- Closes the back of a sealed, fanless stage light and carries its supply and controls.
- Datum: centre of the joint face.
- Housing: flat rim, radius 107 to 115; eight M4 screws on a 250 mm circle, from 22.5°. Seal: O-ring 218 x 3, which must stay put when the cover is turned over.
- Supply, 150 x 65 x 38, centred at (0, 32): sheds about 15 W, case at most 90 °C. M3 at (±80, 15), (±80, 49).
- Terminal block: M3 at (±23, 78).
- Protective earth for the cover: M4 at (0, 97), its lug seated 2 mm inside the joint.
- Control board 2 mm inside the joint: M3 at (±40, −21), (±40, −53). Display 52 x 20 at (0, −28); 9 mm keys at x = ±7.5 and ±22.5, y = −49.5.
- Four M16 x 1.5 cable glands, one M12 x 1.5 vent.
- Safety eye, M8 x 13 with a 20 mm collar, at (0, −91): 690 N sideways, 18 mm off its seat.
- IP65, air at 40 °C. 10,000 a year.

The cover has to be a heat sink as well as a lid, so it is die cast in aluminium A380, with an even 3 mm wall. The supply lies flat on the floor. Behind it 17 fins, 18 mm high, add about 0.035 m².

No screw may open a leak. The M3 threads for supply and terminal block end in small bosses on the outside, and the housing's screws pass through ears beyond the seal. The O-ring groove is 2.3 mm deep, a squeeze of 23%. Twelve nibs narrow it from 3.7 to 2.8 mm and pinch the ring in place.

Pads 6 mm thick give glands and vent four turns of thread.

The eye's pull makes 690 N x 18 mm = 12.4 N·m, too much for a 3 mm floor. Its blind thread sits in a deep boss, tied by three ribs to a thick pad on the skirt.

Flange, groove, keypad seat, posts and threads are milled, then the cover is powder coated, with all threads and the top of the earth post masked. The earth lug needs bare metal there, as powder insulates.

The part in build123d (millimetres):

```python
"""Rear cover."""

from math import cos, radians, sin
from build123d import *

def polar(r, angle):
    return r * cos(radians(angle)), r * sin(radians(angle))


def corners(w, h, y=0):
    return [(i * w / 2, y + j * h / 2) for j in (1, -1) for i in (1, -1)]


PITCH = {3: 0.5, 4: 0.7, 8: 1.25, 12: 1.5, 16: 1.5}
CLEAR = {3: 3.4, 4: 4.5, 8: 8.5}
THREAD_DEPTH = {3: 7.5, 4: 10, 8: 17}  # blind threads
SCREW_R, SCREW_ANGLES = 125, [22.5 + 45 * k for k in range(8)]
COLUMNS = [polar(SCREW_R, a) for a in SCREW_ANGLES]
BODY_R = 111
FLANGE_R = 115
WALL = 4
COLUMN_D = 11
COVER_H, COVER_T, COVER_SLOPE, COVER_POST_Z, FLANGE_T, EAR_ROOT_R = 24, 3, 3, -2, 5, 8
COVER_FINS, COVER_FIN_PITCH, COVER_FIN = 17, 10, (58, 3.4, 18)  # length, root, height
SEAL_D, CORD_D, GROOVE_W, GROOVE_DEPTH = 218, 3, 3.7, 2.3
NIBS, NIB_ANGLE, NIB_GAP, GROOVE_CUTTER = 12, 2, 2.8, 2.5  # the groove pinches its O-ring here
GLANDS, VENT, PORT_RISE, PORT_T = [(-44, 79), (44, 79), (80, -14), (-80, -14)], (72, -54), 1, 6
EYE, EYE_BOSS_D, EYE_RIB_T, COVER_EARTH = (0, -91), 17, 4.5, (0, 97)
SUPPLY_Y = 32
SUPPLY_HOLES = (160, 34)
BLOCK_Y = 78
BLOCK_HOLES = 46
FOOT_SCREWS = corners(*SUPPLY_HOLES, SUPPLY_Y) + corners(BLOCK_HOLES, 0, BLOCK_Y)[:2]
PANEL_Y = -37
DISPLAY, DISPLAY_Y = (52, 20), 9
KEYS = [(15 * (k - 1.5), -12.5) for k in range(4)]
KEY_D = 9
CONTROL_HOLES = (80, 32)
CONTROL_SCREWS = corners(*CONTROL_HOLES, PANEL_Y)
ROOM_R, GROOVE_R = BODY_R - WALL, (SEAL_D + CORD_D - NIB_GAP) / 2
INSIDE_Z, PORT_Z = COVER_T - COVER_H, -COVER_H - PORT_RISE
UP = (Align.CENTER, Align.CENTER, Align.MIN)
CUT = Mode.SUBTRACT


def turned(*points):
    """A solid of revolution about z from (r, z) points."""
    with BuildPart() as p:
        with BuildSketch(Plane.XZ):
            Polygon(*points, align=None)
        revolve(axis=Axis.Z)
    return p.part


def posts(places, d, z0, z1, draft=2):
    """Round posts of diameter d at z0 that narrow toward z1."""
    with BuildPart() as p:
        with BuildSketch(Plane.XY.offset(z0)):
            with Locations(*places):
                Circle(d / 2)
        extrude(amount=abs(z1 - z0), taper=draft)
        if z1 < z0:
            mirror(about=Plane.XY.offset(z0), mode=Mode.REPLACE)
    return p.part


def blind_thread(d):
    """A blind thread down from z = 0, drilled two pitches deeper."""
    depth, core = THREAD_DEPTH[d], round(d - PITCH[d], 1) / 2
    floor = -depth - 2 * PITCH[d]
    return turned((0, 0), (d / 2, 0), (d / 2, -depth), (core, -depth), (core, floor), (0, floor))


def front(places, z):
    return [Pos(x, y, z) for x, y in places]


def back(places, z):
    return [Pos(x, y, z) * Rot(0, 180, 0) for x, y in places]


def rearward(z):
    """A sketch plane that looks to the rear, for shapes that are the same left and right."""
    return Plane((0, 0, z), x_dir=(-1, 0, 0), z_dir=(0, 0, -1))


def cover_room():
    with BuildPart() as p:
        add(posts([(0, 0)], 2 * ROOM_R, 0, INSIDE_Z, COVER_SLOPE))
        fillet(p.edges().group_by(Axis.Z)[0], 2)
        with BuildSketch(Plane.XY.offset(INSIDE_Z)), Locations(EYE):  # three ribs tie the safety eye's boss to a pad on the skirt
            Circle(EYE_BOSS_D / 2)
            with PolarLocations(EYE_BOSS_D, 3, -150, 180):
                Rectangle(2 * EYE_BOSS_D, EYE_RIB_T)
            with Locations((0, -EYE_BOSS_D)):
                Rectangle(3 * EYE_BOSS_D, 8)
            fillet(vertices().filter_by(lambda v: (Vector(v) - EYE).length < 1.4 * EYE_BOSS_D), 2)
        extrude(amount=COVER_POST_Z - INSIDE_Z, taper=2, mode=CUT)
    return p.part


def cover_casting():
    with BuildPart() as p:
        add(posts([(0, 0)], 2 * (ROOM_R + COVER_T), 0, -COVER_H, COVER_SLOPE))
        fillet(p.edges().group_by(Axis.Z)[0], 2 + COVER_T)
        with BuildSketch(rearward(0)):  # flange and screw ears
            Circle(FLANGE_R)
            with PolarLocations(SCREW_R - 8, len(SCREW_ANGLES), SCREW_ANGLES[0]):
                SlotCenterToCenter(16, COLUMN_D)
            fillet(vertices().filter_by(lambda v: Vector(v).length < FLANGE_R + 1), EAR_ROOT_R)
        extrude(amount=FLANGE_T, taper=3)
        length, root, height = COVER_FIN
        with BuildSketch(rearward(-COVER_H)):  # fins behind the supply
            with Locations((0, SUPPLY_Y)), GridLocations(COVER_FIN_PITCH, 0, COVER_FINS, 1):
                SlotOverall(length, root, rotation=90)
        extrude(amount=height, taper=2.5)
        add(posts(FOOT_SCREWS, 9, -COVER_H, -COVER_H - 8, 3))  # these keep the threads blind
        add(cover_room(), mode=CUT)
        add(posts([*GLANDS, VENT, EYE], 24, -COVER_H, PORT_Z, 15))
        add(posts([*GLANDS, VENT], 24, INSIDE_Z, PORT_Z + PORT_T, 15))
        for places, d in ((CONTROL_SCREWS, 8), ([COVER_EARTH], 11)):
            add(posts(places, d, INSIDE_Z, COVER_POST_Z))
        with BuildSketch(rearward(INSIDE_Z)):  # display and key openings
            with Locations((0, PANEL_Y + DISPLAY_Y)):
                RectangleRounded(*DISPLAY, 2)
            with Locations((0, PANEL_Y)), Locations(*KEYS):
                Circle(KEY_D / 2 + 0.5)
        extrude(amount=COVER_T, taper=-10, mode=CUT)
    return p.part


with BuildPart() as p:
    add(cover_casting())
    with BuildSketch():  # seal groove, of full width between the nibs
        Circle(GROOVE_R + NIB_GAP)
        Circle(GROOVE_R, mode=CUT)
        with PolarLocations(0, NIBS):
            SlotArc(CenterArc((0, 0), GROOVE_R + GROOVE_W - GROOVE_CUTTER / 2, 0, 360 / NIBS - NIB_ANGLE, mode=Mode.PRIVATE), GROOVE_CUTTER)
    extrude(amount=-GROOVE_DEPTH, mode=CUT)
    for d, places in ((16, GLANDS), (12, [VENT])):  # M16 x 1.5 and M12 x 1.5 entries to EN 60423
        with Locations(*front(places, PORT_Z)):
            Cylinder(d / 2, PORT_T, align=UP, mode=CUT)
    for d, places in ((3, front(CONTROL_SCREWS, COVER_POST_Z) + front(FOOT_SCREWS, INSIDE_Z)),
                      (4, front([COVER_EARTH], COVER_POST_Z)), (8, back([EYE], PORT_Z))):
        with Locations(*places):
            add(blind_thread(d), mode=CUT)
    with Locations(*COLUMNS):
        Hole(CLEAR[4] / 2)

result = p.part
```
